Two sliding axes in a microplate reader are each fastened to one run of a closed toothed belt, 6 mm wide and 1.4 mm thick with a 2 mm pitch, and this part grips the belt in pairs, one on either side of it. At both places the belt's middle plane runs 3 mm off a flat face with two M3 threads, 20 mm apart in a line parallel to the belt and 10 mm beside its centreline; on the belt's other side the nearest obstacle is 5 mm from that centreline. At one of the places an edge also stands up square from the flat face, 14 mm along the belt from the middle between the threads. The belt pulls with up to 5 N and mustn't creep, since it sets the position of every well, and it can't be opened for fitting; four go into each of 1,200 instruments a year, 4,800 in all.

The pair has to hold a closed belt against 5 N without creep, with screws on one side only. Each jaw is a 3 mm plate of milled aluminium, so the first one fills the space between the mounting face and the belt's middle plane.

A rebate 0.55 mm deep takes half the belt. Two of them make 1.1 mm for a 1.4 mm belt, which squeezes it by 0.3 mm. Beside the rebate the jaws meet metal to metal, so the squeeze comes from the milled depth and hardly from how hard the screws are tightened.

The rebate is open at the outer edge, and the belt slips in sideways. That edge lies 3.6 mm from the belt's centreline, which covers the belt by 0.6 mm and stays 1.4 mm from the obstacle. The jaw is 27 mm long and grips 13 pitches. At one of the two places 28 mm would be too long: its end would touch the edge beside the mounting face with no gap, and the 0.2 mm by which the screw holes let it shift doesn't surely cover the scatter of two milled parts. At 27 mm it leaves 0.5 mm there. The play in the screw holes can still bring the jaw's end to 0.3 mm from the edge, and a cutter would leave the inside corner round and hold the jaw off. The designer of the piece with that edge is therefore asked for a relief along the whole corner: a half-round groove in the edge, 4 mm wide and 2 mm deep, flush with the mounting face, so that the face stays flat right up to the edge. The model below doesn't show the mounting face or its relief.

It is symmetrical about its middle, so the same part turned over makes the second jaw. All 4,800 are one item.

The part in OpenSCAD (millimetres):

```openscad
// Belt clamp.

$fn = 96;
eps = 0.01;

CLEAR_3 = 3.4;  // clearance hole for M3
BELT_T = 1.4;
CLAMP_T = 3;
CLAMP_REACH = 10;
CLAMP_HOLES = [[-10, 0], [10, 0]];

function span(width, middle = 0) = [middle - width / 2, middle + width / 2];

// A rectangle between bounds with corners of radius r, extruded from z[0] to z[1].
module pad(x, y, z, r = 0) {
    translate([0, 0, z[0]])
        linear_extrude(z[1] - z[0])
            offset(r = r)
                translate([x[0] + r, y[0] + r])
                    square([x[1] - x[0] - 2 * r, y[1] - y[0] - 2 * r]);
}

// One of two jaws, which meet at z = 0 and squeeze the belt by 0.3 in their rebates.
module belt_clamp() {
    difference() {
        pad(span(27), [-CLAMP_REACH - 3.6, 3.2], [0, CLAMP_T], 1);  // ends 0.5 short of the edge beside one mounting face
        pad(span(30), [-20, -CLAMP_REACH + 3.5], [-eps, BELT_T / 2 - 0.15]);
        for (p = CLAMP_HOLES)
            translate([p[0], p[1], -eps])
                cylinder(d = CLEAR_3, h = CLAMP_T + 2 * eps);
    }
}

belt_clamp();
```
